Each drive wheel of a robot vacuum cleaner is geared down in four equal stages of 2.75:1. One gear design serves the three middle shafts on both sides.

- Driven by a 12-tooth pinion: module 0.7, 20 degrees, profile shift +0.3. The first pinion is bronze, on the motor; the others belong to this part.
- Drives the next gear, or finally an axle gear of 33 teeth with shift -0.3 and 3 mm face width.
- Shaft distance 15.75 mm; successive gear planes lie 3.7 mm apart.
- Turns on a fixed steel pin of 2 mm; its end face may run on the housing.
- Room: radius 12.4 mm about the pin.
- Worst torque 0.12 N m at the current limit, 0.055 N m in normal work; up to about 2,000 rpm.
- Greased, in a closed case; 300,000 a year.

Acetal runs quietly on steel and, with grease, on itself, and moulding gives gear and pinion in one piece at 300,000 a year. The shaft distance sets 33 teeth, with a shift of -0.3 to match the pinion's +0.3. That positive shift keeps 12 teeth from being undercut.

The large gear is 3 mm wide. The pinion continues for 4 mm, so it covers the next gear, which starts 3.7 mm further along, with 0.3 mm to spare. At the current limit its teeth carry 120 N mm / 4.2 mm = 29 N. Over 3 mm, with a form factor of about 0.3, that is 29/(3 x 0.7 x 0.3) = 46 MPa; normal work gives 21 MPa. Acetal yields at about 65 MPa, so the current limit must hold.

The bore is 2.2 mm, for free running on the pin. A ring-shaped recess 1.2 mm deep thins the web, and takes the gate's scar below the face that runs on the case.

CAD program (build123d, mm):

```python
"""Wheel gear."""

from functools import cache
from math import acos, copysign, cos, degrees, pi, radians, sin, tan
from build123d import *

DRAFT = 0.5
PIN = 2
LEAD_IN = 0.3  # chamfer at the mouth of a bore
MODULE, PINION, WHEEL_GEAR = 0.7, 12, 33  # four like stages
GEAR_W = 3
GEAR_STEP = 3.7
GEAR_RECESS = 1.2
SHIFT, BACKLASH = 0.3, 0.1  # in modules, on each gear
ADD = Mode.ADD
CUT = Mode.SUBTRACT


def polar(r, angle, at=(0, 0)):
    return at[0] + r * cos(radians(angle)), at[1] + r * sin(radians(angle))


def outline(*corners):
    """A sketch through corners (x, y), rounded where they are (x, y, radius)."""
    area = sum(a[0] * b[1] - b[0] * a[1] for a, b in zip(corners, corners[1:] + corners[:1]))
    with BuildSketch() as sketch:
        Polygon(*[c[:2] for c in (corners if area > 0 else corners[::-1])], align=None)
        for x, y, radius in [c for c in corners if len(c) > 2 and c[2] > 0]:
            fillet(sketch.vertices().sort_by_distance((x, y, 0))[0], radius)
    return sketch.sketch


def pull(sketch, z0, z1, mode=ADD, taper=DRAFT, at=((0, 0),), twin=False, end=0):
    """Extrudes a sketch from z0 to z1, narrowing on the way, at each place; twin: mirrored to the other side too; end: a radius round its far face."""
    with BuildPart() as feature:
        extrude(sketch, abs(z1 - z0), dir=(0, 0, z1 - z0))
        if taper:
            draft(feature.faces().filter_by(Axis.Z, reverse=True), Plane.XY, taper if z1 > z0 else -taper)
        if end:
            fillet(feature.faces().sort_by(Axis.Z)[-1 if z1 > z0 else 0].edges(), end)
    solids = [s.moved((p if isinstance(p, Location) else Pos(*p)) * Pos(Z=z0)) for p in at for s in feature.solids()]
    add(solids + [s.mirror(Plane.XZ) for s in solids if twin], mode=mode)


def turn(corners, mode=ADD, at=((0, 0),), span=360):
    """Revolves a section (r, z) about z at each place; a shorter span lies evenly about +x."""
    with BuildPart() as feature:
        revolve((Rot(Z=-span / 2 % 180 - 180 if span < 360 else 0) * Plane.XZ.location * outline(*corners).face()), Axis.Z, span)
    add([feature.solid().moved(p if isinstance(p, Location) else Pos(*p)) for p in at], mode=mode)


def posts(at, d, z0, z1, mode=ADD, taper=DRAFT, end=0):
    """Round posts, d across at z0, narrowing toward z1; end: a radius round their far face."""
    turn([(0, z0), (d / 2, z0), (d / 2 - abs(z1 - z0) * tan(radians(taper)), z1, end), (0, z1)], mode, at)


def holes(at, d, z0, z1):
    posts(at, d, z0, z1, CUT, 0)


def lead_in(at, d, z0, z1, size=LEAD_IN):
    """A chamfer at the mouth z0 of holes that run toward z1."""
    deep = copysign(size + 0.1, z1 - z0)
    turn([(0, z0), (d / 2 + size, z0), (d / 2 - 0.1, z0 + deep), (0, z0 + deep)], CUT, at)


@cache
def teeth(module, count, shift):
    """An involute gear of 20 degrees with a tooth on +x; its tips are shortened by a tenth of the module."""
    pitch, pressure = module * count / 2, radians(20)
    base, root, tip = pitch * cos(pressure), pitch - module * (1.25 - shift), pitch + module * (0.9 + shift)
    start = max(base, root)

    def half(r):
        roll = acos(min(base / r, 1))
        return degrees((pi / 2 + 2 * shift * tan(pressure) - BACKLASH) / count + tan(pressure) - pressure - tan(roll) + roll)

    with BuildSketch() as gear:
        with BuildLine():
            for k in range(count):
                middle = k * 360 / count
                for side in (-1, 1):
                    ThreePointArc(*[polar(r, middle + side * half(r)) for r in (start, (start + tip) / 2, tip)])
                    if root < start:
                        Line(polar(root, middle + side * half(start)), polar(start, middle + side * half(start)))
                Line(polar(tip, middle - half(tip)), polar(tip, middle + half(tip)))
                Line(polar(root, middle + half(start)), polar(root, middle + 360 / count - half(start)))
        make_face()
    return gear.sketch


with BuildPart() as gear:
    extrude(teeth(MODULE, WHEEL_GEAR, -SHIFT), GEAR_W)
    pull(teeth(MODULE, PINION, SHIFT), GEAR_W, GEAR_W + GEAR_STEP + 0.3, taper=0)
    turn([(3.2, 0), (8.4, 0), (8.2, GEAR_RECESS), (3.4, GEAR_RECESS)], CUT)
    holes([(0, 0)], PIN + 0.2, 0, 2 * GEAR_STEP)
    lead_in([(0, 0)], PIN + 0.2, 0, GEAR_W)

result = gear.part
```
